The clamp screw of a hand tool is turned by a cross bar, gripped by the fingers at both ends.

- The bar passes through a reamed 7 mm hole across the screw's head, which is 14.5 mm in diameter.
- It must stay centred and must not slide or fall out.
- Full clamping needs 5.5 N m, with no more than 80 N at each end.
- Soft caps cover the last 17 mm at each end. They are pushed on by hand and must not work loose.
- With its caps the bar may be up to 125 mm long.
- It is used in damp vans.
- Yearly need: 10,000.

At 80 N an end, 5.5 N m needs the fingers at least 69 mm apart. A 100 mm bar puts them about 84 mm apart at the middle of the caps, so the force falls to 65 N.

The bar is 6.9 mm thick and passes freely into the 7 mm hole. Only the middle 10 mm is knurled, up to 7.08 mm, and this presses into the head and keeps the bar centred.

Taking the full 80 N, 42 mm from the axis, bending at the head's edge is 80 x 35 / 32.2 = 87 MPa, which is low for C45.

A groove 2 mm wide and 6.1 mm in diameter, 6 mm from each end, gives the caps something to snap into. The ends are chamfered 0.5 mm to lead them on.

Drawn wire needs no turning: it is cropped, then knurled and grooved by rolling, and zinc plated against damp.

The part in OpenSCAD (millimetres):

```openscad
// Tommy bar.

$fn = 96;

BAR_D = 6.9;
BAR_L = 100;
CHAMFER = 0.5;
KNURL_D = 7.08;  // holds the bar in the reamed hole of the screw's head
KNURL_L = 10;
RING_D = 6.1;  // a groove near each end of the bar takes a bead in the cap
RING_W = 2;
RING_AT = 6;
RING_Z = BAR_L / 2 - RING_AT;
eps = 0.01;

module bar() {
    hull() {
        cylinder(h = BAR_L, d = BAR_D - 2 * CHAMFER, center = true);
        cylinder(h = BAR_L - 2 * CHAMFER, d = BAR_D, center = true);
    }
    cylinder(h = KNURL_L, d = KNURL_D, center = true);
}

module ring() {
    difference() {
        cylinder(h = RING_W, r = BAR_D, center = true);
        cylinder(h = RING_W + 2 * eps, d = RING_D, center = true);
    }
}

difference() {
    bar();
    for (z = [-RING_Z, RING_Z])
        translate([0, 0, z]) ring();
}
```
